A rope runs between two upright guide rollers, and this bar holds their axles from above. The gap must be set to the rope's size.

Datum: the bar's underside, on the rope's centreline. The 8 mm axles stand 33 to 48 mm from the centreline, front and rear, anywhere in that range. Each is clamped between a 22 mm seat ring below and a washer with an M8 lock nut above; these stand 10.8 mm tall. The rear axle must also be pushed inward by a fine adjustment, reached from behind.

A 22 mm wide arm carries the bar. Its underside is 22 mm up, and it passes over the rear axle. It is fixed by an M8 bolt 10 mm in front of the centreline, with its head below, and a 6 mm dowel 12 mm behind.

The rope pushes a roller sideways with up to 150 N, 28 mm below the datum. Outdoors. 200 a year.

The nut on the rear axle has to fit under the arm. So the bar is only 10 mm thick at the axles and rises to 22 mm in a 38 mm long boss in the middle, leaving 12 mm for the 10.8 mm of washer and nut.

Two slots, 8.4 mm wide, let the axles slide their 15 mm. The bar is 22 mm wide, like the seat rings, which leaves 6.8 mm each side of a slot. There a 150 N push, 33 mm below the bar's mid-plane, gives 4,950 / 227 = 22 MPa, well within 6061-T6.

An M5 thread runs in from the rear end to the slot, for a jack screw that pushes the axle. The bar is 8 mm longer at the rear to give it more thread. The boss is counterbored 9 mm deep to sink the M8 head, and its dowel hole is reamed for a press fit. All is milled from bar and painted.

The part in CadQuery (millimetres):

```python
"""Cross bar. The side rollers' axles slide in its slots; a jack screw sets the rear one."""

import cadquery as cq

CLEAR = {3: 3.4, 4: 4.5, 5: 5.5, 6: 6.6, 8: 9, 10: 11}  # ISO 273
lead_in = 0.5
dowel_tight = 0.02  # reamed so much under the size of an ISO 2338 m6 pin
bearing_sink = 1
side_y = 48
side_adjust = 15
side_l = 50
side_face = side_l / 2 - bearing_sink
seat_ring_l = 4
side_end = side_face + seat_ring_l
bar_w, bar_t, bar_front, bar_rear, bar_boss, bar_top = 22, 10, 60, 68, 19, 50
bar_bolt_y = -10
bar_bolt_seat = 9
bar_bolt_recess = 14
dowel_y = 12
dowel_d = 6

height = bar_top - side_end
bar = (
    cq.Workplane("XY")
    .center(0, (bar_rear - bar_front) / 2)
    .rect(bar_w, bar_front + bar_rear)
    .extrude(bar_t)
    .edges("|Z")
    .fillet(4)
    .union(cq.Workplane("XY").box(bar_w, 2 * bar_boss, height, centered=(True, True, False)))
)
bar = (
    bar.faces("<Z")
    .workplane(origin=(0, 0, 0))
    .pushPoints([(0, side * (side_y - side_adjust / 2)) for side in (-1, 1)])
    .slot2D(side_adjust + 8.4, 8.4, 90)
    .cutThruAll()
)
bar = (
    bar.faces("<Z")
    .workplane(origin=(0, bar_bolt_y, 0))
    .cboreHole(CLEAR[8], bar_bolt_recess, bar_bolt_seat)
)
bar = (
    bar.faces(">Z")
    .workplane(origin=(0, dowel_y, height))
    .cskHole(dowel_d - dowel_tight, dowel_d + lead_in, 90)
)
bar = (
    bar.faces(">Y")
    .workplane(origin=(0, bar_rear, bar_t / 2))
    .hole(5, bar_rear - side_y)
)

result = bar
```
